This hand knob clamps the end of a padded bar to the slotted wall of a shaker's tray. The datum is the wall's outer face, on the bar's axis.

The wall is 2 mm thick, and the bar's end lies 0.4 mm behind it, tapped M5. The knob is built round a standard M5 × 25 hexagon screw, with a head 8 mm across flats and 3.5 mm high. Its thread must stand 13 mm out past the datum.

The slots are 10.5 mm wide where they run level, and 8.5 mm where they stand upright. When loosened, the bar sinks until the stud rests on the slot's lower edge. Tightening must still clamp both edges.

Wet, gloved fingers apply up to 1 N m, which gives about 1 kN of clamping. Neighbouring bars should close up to 30 mm between axes. Cleaned with ethanol. 18,000 a year.

Sinking is the main problem. With a 5 mm stud on the edge of a 10.5 mm slot, the knob hangs 2.75 mm low, and a 15.5 mm hub would miss the upper edge by 0.25 mm. So a cone stands in front of the hub, growing from 5 to 8 mm. As the knob tightens, it lifts the bar until the hub covers both edges by at least 1.2 mm. The cone is 1.8 mm long, so it stays inside the 2 mm wall.

In a level slot the hub is clamped up to 1.25 mm low, so it bears on only 7.2 mm² at the upper edge and 35 mm² at the lower. The centres of these areas lie 7.0 and 5.5 mm from the stud's axis, so the upper edge takes up to 1,000 × 5.5 / 12.5 = 440 N, or 440 / 7.2 = 61 MPa. Moulded phenolic stands about 150 MPa in compression, and holds this without creeping as a soft plastic would. It is pressed in a heated mould round the screw, whose hexagon head can't turn in it.

The grip is 26 mm across, inside the 30 mm spacing, with seven rounded lobes for wet gloves. The long hub holds it 11 mm off the wall, with room for fingertips.

The part in build123d (millimetres):

```python
"""Knob."""

from build123d import *

ROOT_R = 0.8
SHEET = 2
SLOT = (31, 8.5)
STUD_D = 5
KNOB_D, KNOB_L, KNOB_GRIP, KNOB_HUB, LOBES, KNOB_SINK = 26, 22, 11, 16, 7, 12
COLLAR = (SLOT[1] - 0.5, SHEET - 0.2)  # a cone from the stud to the knob's hub: it lifts the hub over both edges of any slot
UP = (Align.CENTER, Align.CENTER, Align.MIN)
DOWN = (Align.CENTER, Align.CENTER, Align.MAX)


def hex_screw(d, length, flats, head):
    with BuildPart() as screw:
        Cylinder(d / 2, length, align=DOWN)
        with BuildSketch():
            RegularPolygon(flats / 2, 6, major_radius=False)
        extrude(amount=head)
    return screw.part


def make_knob_stud():
    return hex_screw(STUD_D, 25, 8, 3.5)


def fluted(d, count, flute_r, depth, blend):
    """A grip's outline: a circle with round flutes, blended into lobes."""
    with BuildSketch() as outline:
        Circle(d / 2)
        with PolarLocations(d / 2 + flute_r - depth, count, 180 / count):
            Circle(flute_r, mode=Mode.SUBTRACT)
        fillet(vertices(), blend)
    return outline.sketch


outline = fluted(KNOB_D, LOBES, 6, 1.9, 3)
hub_d = KNOB_HUB
length = KNOB_L
grip_l = KNOB_GRIP
stud = Pos(0, 0, KNOB_SINK) * make_knob_stud()
collar = COLLAR

with BuildPart() as part:
    Cone(hub_d / 2 - 0.25, hub_d / 2, length - grip_l, align=UP)
    loft([Pos(0, 0, length - grip_l) * outline, Pos(0, 0, length) * outline.scale(0.98)])
    fillet(part.edges().filter_by(GeomType.CIRCLE).filter_by(lambda e: e.is_closed).sort_by(Axis.Z)[-1], ROOT_R)
    fillet(part.edges().group_by(Axis.Z)[-1], grip_l / 14)
    if collar:
        Cone(STUD_D / 2, collar[0] / 2, collar[1], align=DOWN)
    add(stud, mode=Mode.SUBTRACT)

result = part.part
```
